Crews open this hatch on a jetty with wet hands, and they also lift the whole craft by the handle on it. Coordinates are from the hatch's centre, y forward.

The lid lies on a plastic flange, 103 mm wide, over a soft seal that is 3 mm thick free and 2 mm when closed. Two screw bosses for M5 stand at (±26, -93), level with the lid's underside. At the front a fixed hood begins at y = 96. It has two windows at x = ±18, 21 mm wide and 6 mm high from the lid's underside, with 10 mm of depth behind its face. Below the lid's underside they stay open, down through the flange, so that a tongue can tilt in. The handle bolts down at (0, ±59) into blind press-in nuts for 7 mm holes. The nuts are pressed in from below, each with an O-ring under its flange.

A snatch on the handle is 280 N straight up. The battery below sheds 42 W through a pad against the lid, and spray cools it. Salt water, IP67. Quantity: 1,000 a year.

Heat has to leave through the lid, so it is aluminium: 5052 for salt water, laser-cut flat and powder-coated.

Two tongues, 20 mm wide and 6 mm long, hook into the hood's windows, so only two screws at the rear need undoing. The outline is 103 mm wide and runs from a bowed rear edge at y = -103 to y = 95, 1 mm short of the hood.

Stiffness decides the thickness, not strength. The handle pulls with 140 N at each foot, on a span of 190 mm between screws and hood. At 6 mm the plate rises 0.17 mm, and the seal's 1 mm of squeeze absorbs that. At 3 mm it would rise eight times as far, 1.3 mm, and the seal would open. Six millimetres also fills the height of the hood's windows. The press-in nuts are blind, so no water passes along the handle's screws, and the O-ring under each nut's flange stops what creeps round its knurl.

CAD program (build123d, mm):

```python
"""Battery lid."""

from build123d import *

LID_SCREWS = [(-26, -93), (26, -93)]
CLEARANCE_HOLE = {2.5: 2.9, 3: 3.4, 4: 4.5, 5: 5.5}  # ISO 273, medium
LID_WIDTH, LID_REAR, LID_CORNER, LID_FRONT, LID_THICK = 103, -103, -92, 95, 6
TONGUE_X = 18
TONGUE_WIDTH = 20
TONGUE_LENGTH = 6
HANDLE_PITCH = 118
PRESS_NUT_D = 7
HANDLE_SCREWS = [(0, end * HANDLE_PITCH / 2) for end in (-1, 1)]


def hatch_outline(front):
    """The lid's outline, up to this front edge; the flange under it has the same sides and rear."""
    half = LID_WIDTH / 2
    with BuildSketch() as outline:
        with BuildLine():
            Polyline((half, LID_CORNER), (half, front), (-half, front), (-half, LID_CORNER))
            ThreePointArc((-half, LID_CORNER), (0, LID_REAR), (half, LID_CORNER))
        make_face()
        fillet(outline.vertices(), 3)
    return outline.sketch


with BuildPart() as lid:
    with BuildSketch():
        add(hatch_outline(LID_FRONT))
        with Locations((-TONGUE_X, LID_FRONT), (TONGUE_X, LID_FRONT)):
            RectangleRounded(TONGUE_WIDTH, 2 * TONGUE_LENGTH, 3)
        with Locations(*LID_SCREWS):
            Circle(CLEARANCE_HOLE[5] / 2, mode=Mode.SUBTRACT)
        with Locations(*HANDLE_SCREWS):
            Circle(PRESS_NUT_D / 2, mode=Mode.SUBTRACT)
    extrude(amount=LID_THICK)

result = lid.part
```
